Each wheel of a robot turns on an axle that needs a housing on the side wall, 400 a year, open to mud and rain. From the wall's outer face, outward positive, two 6004 bearings (20 × 42 × 12 mm) sit at -10 to 2 and 30 to 42, kept apart by 28 mm spacers between their rings, and a 25 × 35 × 7 lip seal runs on the axle beyond the outer one; the 10 mm wall has a 50 mm bore, four M5 threads on a 60 mm circle for screws with 9 mm bonded seals under their heads, an O-ring groove from 68 to 73.4 mm across and a 4 mm dowel standing out 3 mm, 30 mm from the axis and midway between two threads, and behind it a motor mount with a 50 mm recess, 10 mm deep, must centre on the same piece. A fall puts 2.6 kN on the wheel at 65 mm, and the turning wheel's ribs sweep a cone from 55 mm out at radius 17 to 34 mm out at radius 47.

The wheel's 2.6 kN at 65 mm becomes 4.5 kN on the outer bearing. At the flange that bends the 50 mm nose, bored 42, with 130 N m, only 21 MPa, so 6061 turned from bar is ample. It is anodised with the seats masked.

Both bearings share one 42 mm bore, cut in one chucking with spigot and flange face, so they line up with each other and the wall. A shoulder at 42 mm stops the outer bearing and a circlip groove holds the inner one. The seal sits flush in the 35 mm bore beyond.

The 49.95 mm spigot is 15 mm long: it fills the wall and stands 5 mm proud to centre the motor mount. The 78 mm flange covers the O-ring groove, which lies outside the screws; the bonded seals under their heads keep water out of the holes.

The nose ends at 50 mm with a 4 mm bevel. A square corner there would foul the wheel's ribs, which pass at 49.4 mm at that radius.

CAD program (CadQuery, mm):

```python
"""Bearing housing."""

import math
import cadquery as cq

CLEAR = {3: 3.4, 4: 4.5, 5: 5.5, 6: 6.6}  # ISO 273 medium clearance holes
LEAD = 0.5  # lead-in chamfer of bores, spigots and shaft ends


def on_circle(diameter, count, start=0):
    return [(diameter / 2 * math.cos(math.radians(start + 360 * k / count)), diameter / 2 * math.sin(math.radians(start + 360 * k / count))) for k in range(count)]


WALL = 10
BEARING_D = 42
BEARING_W = 12
BEARING_SPAN = 40
CIRCLIP_Z = -WALL  # the circlip bears on the inner bearing
BEARINGS_Z = (CIRCLIP_Z, CIRCLIP_Z + BEARING_SPAN)
SHOULDER_Z = BEARINGS_Z[1] + BEARING_W
BORE_CLIP_GROOVE = 44.5
BORE_CLIP_SLOT = 1.85
SEAL_D = 35
SPIGOT_D, SPIGOT_L, SPIGOT_PLAY = 50, 15, 0.05
FLANGE_D, FLANGE_T, NOSE_D, NOSE_BEVEL, HOUSING_L = 78, 7, 50, 4, 50
HOUSING_BOLTS = on_circle(60, 4, 45)
CLOCK_AT, CLOCK_OUT, CLOCK_HOLE = (0, 30), 3, 4.2  # one dowel through the wall clocks housing and mount


def post(z, diameter, height):
    """A cylinder that stands on the axis at z."""
    return cq.Workplane("XY", origin=(0, 0, z)).circle(diameter / 2).extrude(height)


def drilled(at, diameter, depth):
    """A blind hole up from z = 0 that ends in the drill's point."""
    point = diameter / 2 / math.tan(math.radians(59))
    return (
        cq.Workplane("XZ", origin=(*at, 0))
        .polyline([(0, 0), (0, depth + point), (diameter / 2, depth), (diameter / 2, 0)])
        .close()
        .revolve(360, (0, 0), (0, 1))
    )


spigot = SPIGOT_D - SPIGOT_PLAY
housing = (
    post(-SPIGOT_L, spigot, SPIGOT_L).faces("<Z").edges().chamfer(LEAD)
    .union(post(0, FLANGE_D, FLANGE_T).edges("%CIRCLE").chamfer(LEAD))
    .union(post(0, NOSE_D, HOUSING_L).faces(">Z").edges().chamfer(NOSE_BEVEL))
)

# seal and bearing bores, with the circlip groove
housing = (
    housing
    .cut(post(-SPIGOT_L, SEAL_D, SPIGOT_L + HOUSING_L))
    .cut(post(-SPIGOT_L, BEARING_D, SPIGOT_L + SHOULDER_Z))
    .cut(post(CIRCLIP_Z - BORE_CLIP_SLOT, BORE_CLIP_GROOVE, BORE_CLIP_SLOT))
)
housing = housing.faces("<Z").edges(cq.selectors.RadiusNthSelector(0)).chamfer(LEAD)
housing = housing.faces(">Z").edges(cq.selectors.RadiusNthSelector(0)).chamfer(LEAD)

# flange holes
bolts = cq.Workplane("XY").pushPoints(HOUSING_BOLTS).circle(CLEAR[5] / 2).extrude(FLANGE_T)
housing = housing.cut(bolts).cut(drilled(CLOCK_AT, CLOCK_HOLE, CLOCK_OUT + 1))

result = housing
```
